At the rear of a floor robot, each of two free rollers lies in a well of the base, open at the top. The cover closes the well and keeps the roller in. Datum: floor under the roller's middle; x forward, y along its pin, mm.

- Roller Ø22, 8 wide, 10.4 over its hub, turning about z 11.
- Pin Ø2 × 16, loose in notches that are open upward; its top is level with the base's rim at z 12.
- Well: 25.4 × 11.2. Blocks at the pin's ends reach to y ±9.6.
- Two bosses, Ø4.8, with faces at z 12 and x ±18.8, for 2.3 × 7 screws.
- The floor pushes the roller, and so the pin, up against the cover: 50 N when someone leans right above it.
- Hair and dust come up through the well and mustn't spread inside.
- Quantity: 400,000 a year.

The cover is more than a dust cap, since the floor's push goes from the pin into it. So its flange lies flat on the rim at z 12, directly on the pin, and two screws hold it. Each takes about 25 N, with 5.5 mm of thread in the boss.

It is an ABS moulding, 1.5 mm thick. Over the roller rises a hump with an inner radius of 12.7 mm, which leaves 1.7 mm for hair to pass. The hump is closed, so dust stays in the well, and its arch stiffens the flange between the screws just where the pin presses.

The flange is 19.2 mm wide and covers the whole pin and its end blocks. Under each ear a ring 1.2 mm deep drops over the boss and places the cover before the screws go in. The piece is the same both ways round, and one mould serves both rollers.

CAD program (FreeCAD, mm):

```python
"""Idler cover."""

import math
import FreeCAD as App
import Part
from FreeCAD import Vector

THIN = 1.5  # inner pieces
DRAFT = 1
CLEAR_D = 2.6
BOSS_D, EAR_D, EAR_RING = 4.8, 7.6, 1.2  # a ring under each ear drops over its boss
IDLER_D = 22
WELL_L, WELL_W, WELL_Z, WELL_EAR_X, WELL_BLOCK_Y = 25.4, 11.2, 12, 18.8, 9.6


def lean(height, draft=DRAFT):
    return height * math.tan(math.radians(draft))


WELL_EARS = [(WELL_EAR_X, 0), (-WELL_EAR_X, 0)]


def block(length, width, r, z, height):
    """A centred plate with upright corners of radius r."""
    box = Part.makeBox(length, width, height, Vector(-length / 2, -width / 2, z))
    upright = [e for e in box.Edges if e.BoundBox.ZLength > height / 2]
    return box.makeFillet(r, upright)


def tabs(x, z, height, width=EAR_D):
    """A round-ended tab that reaches from -x to x."""
    r = width / 2
    outline = Part.Wire([
        Part.LineSegment(Vector(-x, -r, z), Vector(x, -r, z)).toShape(),
        Part.Arc(Vector(x, -r, z), Vector(x + r, 0, z), Vector(x, r, z)).toShape(),
        Part.LineSegment(Vector(x, r, z), Vector(-x, r, z)).toShape(),
        Part.Arc(Vector(-x, r, z), Vector(-x - r, 0, z), Vector(-x, -r, z)).toShape(),
    ])
    return Part.Face(outline).extrude(Vector(0, 0, height))


def rod_y(x, z, d, y0, y1):
    return Part.makeCylinder(d / 2, y1 - y0, Vector(x, y0, z), Vector(0, 1, 0))


def idler_hump(wall):
    rod = rod_y(0, IDLER_D / 2, WELL_L + 2 * wall, -WELL_W, WELL_W)
    low = WELL_W / 2 + wall
    high = low - lean(IDLER_D)
    z0, z1 = WELL_Z, WELL_Z + IDLER_D
    section = Part.makePolygon([
        Vector(-WELL_L, -low, z0),
        Vector(-WELL_L, low, z0),
        Vector(-WELL_L, high, z1),
        Vector(-WELL_L, -high, z1),
        Vector(-WELL_L, -low, z0),
    ])
    hump = rod.common(Part.Face(section).extrude(Vector(2 * WELL_L, 0, 0)))
    hump = hump.Solids[0]
    return hump.makeFillet(1 + wall, [e for e in hump.Edges if not isinstance(e.Curve, Part.Line)])


cover = block(WELL_L + 5, 2 * WELL_BLOCK_Y, 3, WELL_Z, THIN)
cover = cover.fuse(tabs(WELL_EAR_X, WELL_Z, THIN)).removeSplitter()
cover = cover.fuse(idler_hump(THIN)).removeSplitter()
cover = cover.cut(idler_hump(0))

# Screw holes in the plate, each with a ring beneath that locates on its boss
for x, y in WELL_EARS:
    base = Vector(x, y, WELL_Z - EAR_RING)
    recess_r = (BOSS_D + 0.4) / 2
    cover = cover.fuse(Part.makeCylinder((EAR_D - 0.2) / 2, EAR_RING, base))
    cover = cover.cut(Part.makeCone(recess_r, recess_r - lean(EAR_RING, 5), EAR_RING, base))
    cover = cover.cut(Part.makeCylinder(CLEAR_D / 2, THIN, Vector(x, y, WELL_Z)))

result = cover.removeSplitter()
Part.show(result)
```
